We need a stiffener under the base plate of a bench heat press. The base is 6 mm steel, only 200 mm wide between table and column, and bends too far on its own.

Datum: the base's underside, below the table's centre; y runs back to the column.
- Column axis at y = 200, with a Ø108 flange on top of the base. Four M8 bolts come down at x = ±31.1, y = 200 ± 31.1, with 8 mm of thread showing below the base.
- Screw heads under the base, Ø9.5 × 3.7: at (±82, ±85) and (0, ±77).
- Rubber feet, Ø24: at (±125, −83) and (±178, 292). They hold the base 12 mm off the bench; keep 3 mm clear of the bench.

Load: 3,000 N down at the table's centre, with the same force lifting the head. Dry indoor use. 4,000 a year.

The bending moment peaks at the front bolts, y = 169: 3,000 × 169 = 507 Nm. Weakened by its two bolt holes, the base alone would see about 460 MPa there.

I use S355 plate 8 mm thick, which leaves 4 mm to the bench. It is 170 mm wide at that section, less two 8 mm holes. Bending together with the base, it sees 507,000 × 4/9,850 = 206 MPa, against 355 at yield.

The moment falls toward the table, so the plate tapers to 80 mm at y = −10. The taper also passes inside the screw heads at x = ±82. The head at (0, 77) gets a 12 mm hole; the one at (0, −77) lies ahead of the tip.

The four bolt holes are tapped M8, so the plate is its own nut and nothing sticks out below. It is laser cut, drilled and tapped in a jig, and powder coated.

The model, in OpenSCAD:

```openscad
// Spine. Lies under the base, takes the column's bolts and carries the pressing moment forward to the table.

$fn = 96;

SPINE_T = 8;
SPINE_W = 170;
SPINE_TIP = 80;
SPINE_FRONT = -10;
SPINE_BACK = 248;
FREE_STUD_Y = 77;
FREE_STUDS = [[0, -FREE_STUD_Y], [0, FREE_STUD_Y]];
REACH = 200;
FLANGE_D = 108;
FLANGE_PCD = 88;
eps = 0.01;

// A whole outline from its +x half.
function mirrored(half) = concat(
    half,
    [for (i = [len(half) - 1 : -1 : 0]) if (half[i][0] != 0) [-half[i][0], half[i][1]]]
);

FLANGE_BOLTS = [for (x = [-1, 1], y = [-1, 1]) [x * FLANGE_PCD / sqrt(8), y * FLANGE_PCD / sqrt(8)]];
COLUMN_BOLTS = [for (p = FLANGE_BOLTS) [p[0], REACH + p[1]]];

module holes(points, d) {
    for (p = points)
        translate([p[0], p[1], -SPINE_T - eps])
            cylinder(d = d, h = SPINE_T + 2 * eps);
}

module spine() {
    difference() {
        translate([0, 0, -SPINE_T])
            linear_extrude(height = SPINE_T)
                offset(r = 10)
                    offset(delta = -10)
                        polygon(mirrored([
                            [SPINE_TIP / 2, SPINE_FRONT],
                            [SPINE_W / 2, REACH - FLANGE_D / 2],
                            [SPINE_W / 2, SPINE_BACK]
                        ]));
        holes([FREE_STUDS[1]], 12);
        holes(COLUMN_BOLTS, 8);
    }
}

spine();
```
